Holds a wheel's gearmotor in the side wall of a robotic mower and supports the output shaft. Datum: the wall's outer face on the wheel axis, outward positive.

- Wall: a bore of 49.1 to 49.5 mm, a flat sealing face from 50.3 to 57.4 mm diameter, and four pilots for 4.2 mm tapping screws at ±25 mm both ways.
- Gearbox: 42 mm diameter, front face at +17, its edge chamfered by 0.5 mm. It has a 25 x 2 mm spigot, four M4 threads on a 35 mm circle, and a 12 f7 shaft that must not be pressed axially.
- Wheel: middle at +62, nearest part at +40.
- Load: 31 N at the wheel, 155 N in a jolt; 4 N·m peak torque.
- Mud and hose water outside, electronics inside.
- 100,000 a year.

The wheel overhangs the gearbox, so the mount carries a 6801 bearing at +21 to +26 and a 12 × 21 × 4 lip seal outside it. This shortens the shaft's overhang to 38.5 mm.

PP-GF30 is moulded to shape, with a 61 mm square flange 4 mm thick. A jolt gives 155 N × 62 mm = 9.6 N·m, about 96 N on each of two screws 50 mm from the other pair. Peak torque adds 28 N a screw.

Moulding alone won't hold a bearing fit, so the 21 mm seat is bored to H7 afterwards, true to the spigot. The bearing goes into the empty mount and the shaft then slides through it, so no press force reaches the gearbox.

A face groove 1.55 mm deep squeezes a 2 mm O-ring by 22% against the wall. Small recesses take an O-ring round each gearbox screw, since those holes also lead inside.

The model, in OpenSCAD:

```openscad
// Motor mount. Carries a wheel's gearmotor, output bearing and seal; z outward from the mower's centre plane, so that the wall's outer face lies at z = 101.

$fn = 96;

THICK_WALL = 3;
DRAFT = 1;
LOW_DRAFT = 0.75;
BIG_CLEAR = 4.6;
GEAR_D = 42;
GEAR_FACE_Y = 118;
GEAR_PCD = 35;
MOUNT_Y = 101;
MOUNT_FLANGE = 4;
MOUNT_PITCH = 25;
MOUNT_SPIGOT_R = 24.4;
MOUNT_SEAL_R = 26.5;
BEARING_Y = 122;
BEARING_D = 21;
MOUNT_NOSE_Y = 132.5;
GEAR_PILOT = [25, 2];
SCREW_RING_DEPTH = 0.75;

MOUNT_SCREWS = [for (a = [1, -1], b = [1, -1]) [a * MOUNT_PITCH, b * MOUNT_PITCH]];
GEAR_SCREWS = [for (a = [0 : 90 : 270]) GEAR_PCD / 2 * [cos(a), sin(a)]];

bore = GEAR_D / 2 + 0.25;
back = MOUNT_Y + MOUNT_FLANGE;
seat = BEARING_D / 2;
radius = THICK_WALL / 2;
flange_corner = 5.5;

function xy(c) = [c[0], c[1]];
function unit(v) = v / norm(v);

// The points of an arc of radius r that rounds the corner p between a and b.
function arc(a, p, b, r, steps = 12) =
    let (u = unit(a - p), v = unit(b - p),
         half = acos(u * v) / 2,
         centre = p + unit(u + v) * r / sin(half),
         start = p + u * r / tan(half),
         end = p + v * r / tan(half),
         from = atan2(start[1] - centre[1], start[0] - centre[0]),
         sweep = (180 - 2 * half) * sign(cross(-u, v)))
    [start,
     for (k = [1 : steps - 1])
         let (angle = from + sweep * k / steps)
         centre + r * [cos(angle), sin(angle)],
     end];

// The closed outline through corners [x, y, radius].
function outline(corners) =
    let (n = len(corners))
    [for (k = [0 : n - 1])
        let (c = corners[k])
        each (len(c) > 2
            ? arc(xy(corners[(k + n - 1) % n]), xy(c), xy(corners[(k + 1) % n]), c[2])
            : [c])];

// A revolve of the corners [r, z, radius] about the z axis.
module spun(profile) {
    rotate_extrude() polygon(outline(profile));
}

module pin(p, d, z0, z1) {
    translate([p[0], p[1], z0]) cylinder(h = z1 - z0, d = d);
}

// A cored hole that is d across at its tip and widens upward.
module post(p, d, tip, root) {
    translate([p[0], p[1], tip])
        cylinder(h = root - tip, r1 = d / 2, r2 = d / 2 + tan(LOW_DRAFT) * (root - tip));
}

module flange() {
    hull()
        for (p = MOUNT_SCREWS)
            translate([p[0], p[1], MOUNT_Y])
                cylinder(h = MOUNT_FLANGE, r1 = flange_corner + tan(DRAFT) * MOUNT_FLANGE, r2 = flange_corner);
}

module body() {
    flange();
    spun([
        [0, MOUNT_Y - 8],
        [MOUNT_SPIGOT_R - 0.6, MOUNT_Y - 8],
        [MOUNT_SPIGOT_R - 0.1, MOUNT_Y - 7],
        [MOUNT_SPIGOT_R, MOUNT_Y, 0.7],  // it clears the chamfer of the wall's bore
        [MOUNT_SPIGOT_R + 3, MOUNT_Y],
        [MOUNT_SPIGOT_R + 3, back],
        [MOUNT_SPIGOT_R, back, radius],
        [MOUNT_SPIGOT_R - 0.3, BEARING_Y, 2.4],
        [13.5, BEARING_Y, radius],
        [13.3, MOUNT_NOSE_Y],
        [0, MOUNT_NOSE_Y]
    ]);
}

module gearbox_room() {
    spun([
        [0, MOUNT_Y - 9],
        [bore + tan(LOW_DRAFT) * (GEAR_FACE_Y - MOUNT_Y + 9), MOUNT_Y - 9],
        [bore, GEAR_FACE_Y, 0.8],  // it clears the gearbox's chamfer
        [0, GEAR_FACE_Y]
    ]);
    pin([0, 0], GEAR_PILOT[0] + 0.1, GEAR_FACE_Y - 1, GEAR_FACE_Y + GEAR_PILOT[1] + 0.2);
}

module bearing_room() {
    spun([
        [0, 110],
        [9, 110],
        [9, BEARING_Y],
        [seat, BEARING_Y],
        [seat, MOUNT_NOSE_Y - 0.5],
        [seat + 1, MOUNT_NOSE_Y + 0.5],
        [0, MOUNT_NOSE_Y + 0.5]
    ]);
}

module groove() {
    spun([
        [MOUNT_SEAL_R - 1.3, MOUNT_Y - 1],
        [MOUNT_SEAL_R + 1.3, MOUNT_Y - 1],
        [MOUNT_SEAL_R + 1.3, MOUNT_Y + 1.55, 0.4],
        [MOUNT_SEAL_R - 1.3, MOUNT_Y + 1.55, 0.4]
    ]);
}

difference() {
    body();
    gearbox_room();
    bearing_room();
    groove();
    for (p = MOUNT_SCREWS)
        pin(p, BIG_CLEAR, MOUNT_Y - 1, back + 1);
    for (p = GEAR_SCREWS) {
        post(p, 7.9, BEARING_Y, BEARING_Y + 2);
        pin(p, 4.4, GEAR_FACE_Y - 1, BEARING_Y + 1);
        pin(p, 6.6, GEAR_FACE_Y - 1, GEAR_FACE_Y + SCREW_RING_DEPTH);
    }
}
```
